Hobby servos have a shaft on one face only. Your part gives them a second pivot on the opposite face, in line with the shaft, for a robot's lift and knee joints. Twelve a year.

The servo's floor is flat, 40 x 20 mm. The shaft's axis meets it 10 mm from the lead end, midway across. Use the two case screws at the lead end, 3 mm in from the end and from each side; between makes they lie up to 0.5 mm off. They are tapping screws, 2 x 30 mm, which replace the servo's own shorter ones. With a washer, each head is 5 mm across and 1.9 mm high.

A bush is screwed on at the axis with M3, into a heat-set insert 4 mm in diameter and 4 mm long. The cheek that turns on it has its inner face 5 mm from the servo's floor. Servo and pad must pass together through a window 21 mm wide. The pivot is pushed sideways with up to 17 N.

Alignment comes from the servo's own sides. The pad is 20 mm wide, like the case, and its end is 10 mm from the axis. Set flush with one side and the lead end, it puts the pivot in line with the shaft. The screw holes are 3 mm for 2 mm screws, so they never pull it off that position. The pad also passes the 21 mm window.

It is milled from ABS in one set-up: a 2 mm plate with a boss 13 mm across that rises to 4 mm. That gives the insert its full length, leaves 1 mm to the cheek, and stands just above the screw heads, which reach 3.9 mm. If the leg is knocked, the cheek meets the broad boss and not the screws.

The plate ends 7.5 mm behind the axis, with its corners cut, as no screws lie there. A 3.6 mm hole takes the insert. In a hole of the insert's own 4 mm, its knurls would have nothing to melt into and it would sit loose; this one leaves them 0.2 mm of ABS all round. If the insert's maker gives another size, mill the hole to that.

The part in CadQuery (millimetres):

```python
"""Pivot pad. No wider than the case, it passes through the 21 mm window with its servo"""

import cadquery as cq

SERVO_L = 40
SERVO_W = 20
SERVO_AXIS = 10  # from the lead's end of the case
CASE_SCREW_IN = 3  # from the case's sides and ends
CASE_SCREWS = [(x, side * (SERVO_W / 2 - CASE_SCREW_IN)) for x in (SERVO_AXIS - CASE_SCREW_IN, SERVO_AXIS - SERVO_L + CASE_SCREW_IN) for side in (-1, 1)]
PAD_T, PAD_CORNER = 2, 3
PAD_BOSS, PAD_H = 13, 4  # the boss backs the cheek against a knock, and stands above the heads of the case screws
PAD_TAIL, PAD_TAPER = 7.5, (9, 5)  # from the axis to the pad's far end, and its cut corners
PAD_HOLE = 3  # for case screws that lie up to 0.5 off, as they do from make to make
PIVOT_PAD_SCREWS = CASE_SCREWS[:2]
INSERT_HOLE = 3.6  # the 4 mm insert melts its knurls into the wall
EDGE_BREAK = 0.3


def make_pad(outline, screws):
    """Lies flat on a servo's floor, under two of its case screws; set flush with one side and the lead end, its boss is in line with the shaft"""
    boss = cq.Workplane("XY").circle(PAD_BOSS / 2).extrude(PAD_H)
    return (
        cq.Workplane("XY")
        .placeSketch(outline)
        .extrude(PAD_T)
        .union(boss)
        .faces(">Z")
        .edges()
        .chamfer(EDGE_BREAK)
        .faces(">Z")
        .workplane(origin=(0, 0, 0))
        .hole(INSERT_HOLE)
        .pushPoints(screws)
        .hole(PAD_HOLE)
    )


half = [(SERVO_AXIS, SERVO_W / 2), (PAD_TAPER[0] - PAD_TAIL, SERVO_W / 2), (-PAD_TAIL, SERVO_W / 2 - PAD_TAPER[1])]
outline = (
    cq.Sketch()
    .polygon([*half, *[(x, -y) for x, y in reversed(half)], half[0]])
    .vertices()
    .fillet(PAD_CORNER)
)

result = make_pad(outline, PIVOT_PAD_SCREWS)
```
